The rear castors of a 683 kg loaded robot hang on a cross beam that rocks 2.5 degrees each way about one lengthwise pin. Seen from the beam's middle, two fixed steel plates with 20 mm bores stand at 18 to 28 mm on either side. Between them the beam's boss, 32 mm long, holds two lined bushes of 20 mm bore, each reaching 15 mm into the boss. The pin carries 3.4 kN vertically. When both castors climb a step in reverse, the beam also tries to pitch, with about 380 N m across the pin. A connector block lies 23 mm below the pin's axis at the rear plate. The pin must be removable and must not creep out. Yearly need: 300.

The pitching moment sizes this pin, not the weight. The plates' centres are 46 mm apart, so they react with 380 / 0.046 = 8.3 kN each. The bushes' centres lie 14.5 mm inside them. That bends the pin by 8.3 kN × 14.5 mm / 780 mm³ = 154 MPa, and the weight adds about 32. C45 carries this, and hardening and grinding give the lined bushes a smooth, wear-resistant surface.

The shank is 19.96 mm, a close running fit in the 20 mm bores. A head of 26 by 3 mm stops the pin at one plate, and its 13 mm radius stays clear of the connector block.

A circlip groove starts 57 mm under the head. The plates measure 56 mm over their outer faces, so the ring goes on without force. Beyond the groove 2.2 mm of shank remain, with a lead-in that helps the pin through both bushes.

The model, in FreeCAD:

```python
"""Beam pin. It stands on its head at z = 0; with the head against its plate, the beam's middle lies at z = 31."""

import FreeCAD as App
import Part
from FreeCAD import Vector

RUN = 0.04
LEAD = 0.5
END_PLAY = 0.5
CLIPS = {8: (7.6, 0.9, 0.8), 16: (15.2, 1.1, 1), 20: (19, 1.3, 1.2), 30: (28.6, 1.6, 1.5)}  # DIN 471 by shaft: groove, its width, ring
PIVOT_T = 10
BEAM_PIN_D = 20
BEAM_BOSS = (36, 32)
BEAM_GAP = BEAM_BOSS[1] + 4
PIN_HEAD = (26, 3)
PIN_TIP = 3.5


def stepped(steps):
    """The half section of a turned piece from (diameter, length) steps up z, with a lead-in at each end."""
    points, z = [], 0
    for d, long in steps:
        points += [Vector(d / 2, 0, z), Vector(d / 2, 0, z + long)]
        z += long
    first, last = points[0], points[-1]
    section = [
        Vector(0, 0, 0),
        first - Vector(LEAD, 0, 0),
        first + Vector(0, 0, LEAD),
        *points[1:-1],
        last - Vector(0, 0, LEAD),
        last - Vector(LEAD, 0, 0),
        Vector(0, 0, z),
        Vector(0, 0, 0),
    ]
    return Part.Face(Part.makePolygon(section))


def groove(d, z):
    """A DIN 471 groove from z upward, to subtract."""
    base = Vector(0, 0, z)
    ring = Part.makeCylinder(d / 2 + 1, CLIPS[d][1], base)
    return ring.cut(Part.makeCylinder(CLIPS[d][0] / 2, CLIPS[d][1], base))


BEAM_GRIP = BEAM_GAP + 2 * PIVOT_T + 2 * END_PLAY
BEAM_PIN = [PIN_HEAD, (BEAM_PIN_D - RUN, BEAM_GRIP + PIN_TIP)]

pin = stepped(BEAM_PIN).revolve(Vector(0, 0, 0), Vector(0, 0, 1), 360)
pin = pin.cut(groove(BEAM_PIN_D, PIN_HEAD[1] + BEAM_GRIP))

result = pin
Part.show(result)
```
